A toy robot's slide switch sits inside its back wall with the lever poking out. This part holds the switch there from inside.

- Switch body: 12.7 mm long, 6.9 wide, 8 high. The lever slides lengthwise.
- Three terminals leave the base on its centre line, at -4.7, 0 and +4.7 mm from the middle. Each is 1.2 by 0.4 mm and 3.2 long, and two of them take soldered 1.3 mm leads.
- Two bosses of the back wall, 4.4 mm across, stand 8.7 mm each side of the switch's middle. Their ends are level with its base, and they take 2.2 mm tapping screws.
- The bosses stop the switch lengthwise; nothing else holds it crosswise.
- A thumb may press the lever inward with 20 N.
- Dry indoor use; 100,000 a year.

The switch needs holding in two directions: inward against the thumb, and across its width. A plate under the base does the first, and two lips do the second.

The plate is 23.4 by 10.3 mm and 1.6 thick, and lies on both bosses and the switch at once. The lips are 3 mm high and 1.4 thick. They stand 7.1 mm apart, 0.1 clear of the body on each side, and stiffen the plate where it spans the switch. With 20 N spread along the base, the plate alone would see about 17 MPa, which ABS carries.

One slot, 11.6 by 2.4 mm, passes all three terminals. They stand 1.6 mm out behind it for soldering. The screw holes are 2.5 mm.

Everything faces one way, so a plain two-plate mould makes it in self-coloured ABS.

The model, in FreeCAD:

```python
"""Switch clamp."""

import FreeCAD as App
import Part
from FreeCAD import Vector
from math import radians, tan

WALL = 1.6
DRAFT = 1.0
GAP = 0.1  # between moulded pieces that are trapped or glued
SMALL = dict(d=2.2, length=6.5, pilot=1.7, clear=2.5, boss=4.4, well=4.8)  # tapping screw 2.2 x 6.5


def wedge(x, y, high, lean_x, lean_y):
    """A block from -x to x and -y to y at z = 0, with its sides leaning inward up to high."""
    block = Part.makeWedge(-x, 0, -y, lean_y - y, lean_x - x,
                           x, high, y, y - lean_y, x - lean_x)
    return block.rotated(Vector(0, 0, 0), Vector(1, 0, 0), 90)


def slab(length, width, z0, z1, r=0, draft=DRAFT):
    """A centred rectangle with corner radius r at z0, drawn to z1 with draft."""
    x, y = length / 2, width / 2
    high = abs(z1 - z0)
    lean = high * tan(radians(draft))
    if r:
        # a cross of two blocks, with a quarter cone in each corner
        pieces = [wedge(x - r, y, high, 0, lean)]
        corner = Part.makeCone(r, r - lean, high, Vector(0, 0, 0), Vector(0, 0, 1), 90)
        for turn, i, j in ((0, 1, 1), (90, -1, 1), (180, -1, -1), (270, 1, -1)):
            piece = corner.rotated(Vector(0, 0, 0), Vector(0, 0, 1), turn)
            pieces.append(piece.translated(Vector(i * (x - r), j * (y - r), 0)))
        solid = wedge(x, y - r, high, lean, 0).multiFuse(pieces).removeSplitter()
    else:
        solid = wedge(x, y, high, lean, lean)
    if z1 < z0:
        solid = solid.rotated(Vector(0, 0, 0), Vector(1, 0, 0), 180)
    return solid.translated(Vector(0, 0, z0))


SWITCH_SCREWS = 8.7


def make_switch_clamp():
    """Lies under the slide switch's base, across its two screw bosses."""
    lip = SLIDE_SWITCH_W / 2 + GAP
    clamp = slab(2 * (SWITCH_SCREWS + 3), 2 * (lip + 1.6), 0, -WALL, 2)
    lips = [slab(12, 1.4, -0.5, 3).translated(Vector(0, y * (lip + 0.7), 0)) for y in (-1, 1)]
    clamp = clamp.multiFuse(lips).removeSplitter()
    clamp = clamp.cut(slab(11.6, 2.4, 1, -2, 0.6, -DRAFT))
    for x in (-1, 1):
        clamp = clamp.cut(Part.makeCylinder(SMALL["clear"] / 2, 3, Vector(x * SWITCH_SCREWS, 0, -2)))
    return clamp


SLIDE_SWITCH_W = 6.9  # body width

result = make_switch_clamp()
Part.show(result)
```
